We need the tube that joins a drone's folding hinge to its motor pod, 800 a year. Measure from the floor of the hinge's socket, outward.

The hinge socket has a 25.1 mm bore, 27 mm deep. The pod's sleeve has the same bore, 32 mm deep, and its floor is 121 mm out. Each end is held by a level 3 mm cross pin, 5 mm from the socket's floor; the hinge end is also bonded and the pod end clamped. A locking collar with a 27.6 mm bore slides along the outside.

Inside run the motor leads in a 6 mm sleeve, and their 11.9 x 5.3 mm plug has to be drawn through. The rotor lifts with up to 30 N at 153 mm. Keep it light; it flies in rain. Our workshop does not work carbon fibre.

The sockets fix the outside at 25 mm, so what is open is material and wall. Without carbon, I choose phenolic laminate tube with a 1 mm wall, sawn to 121 mm and cross-drilled. It weighs about half as much as aluminium of the same size.

The worst section is at the mouth of the hinge socket, 27 mm out. The lever there is 126 mm, the moment 3.8 N m, and with a section modulus of 435 mm³ the stress is 9 MPa. That is low for such laminate.

The 23 mm bore passes the plug and leaves room for the leads to run past the pins.

The pin holes are level, so they lie at mid-height, where lift causes no bending stress. They are 3.2 mm for 3 mm pins, so that a pin finds its way through both walls. Both ends are alike, so the tube can go in either way round.

The drone flies in rain, and bare phenolic laminate soaks up water at its sawn ends and in the drilled holes, and swells there. So these cut edges are brushed with thin epoxy varnish, which cures before the tube is fitted. A coat of about 0.05 mm narrows a hole by 0.1 mm, so the holes are drilled 3.3 mm and end up at 3.2 mm. The outside stays free of varnish, for the sockets and the bond.

The model, in CadQuery:

```python
"""Arm tube."""

import cadquery as cq

SPLIT_STATION = 203  # where the hinge parts, along the arm from the drone's centre line
MOTOR_STATION = 365
TUBE_D, TUBE_BORE = 25, 23
TUBE_PIN_INSET = 5
TUBE_HOLE = 3.2  # drilled 3.3, less the epoxy varnish that seals the holes and the sawn ends
BARREL_FLOOR = 9
POD_TUBE_END = -32
ARM_TUBE_LENGTH = MOTOR_STATION + POD_TUBE_END - SPLIT_STATION - BARREL_FLOOR

pin_holes = (
    cq.Workplane("XZ")
    .pushPoints([(TUBE_PIN_INSET, 0), (ARM_TUBE_LENGTH - TUBE_PIN_INSET, 0)])
    .circle(TUBE_HOLE / 2)
    .extrude(20, both=True)
)

result = (
    cq.Workplane("YZ")
    .circle(TUBE_D / 2)
    .circle(TUBE_BORE / 2)
    .extrude(ARM_TUBE_LENGTH)
    .cut(pin_holes)
)
```
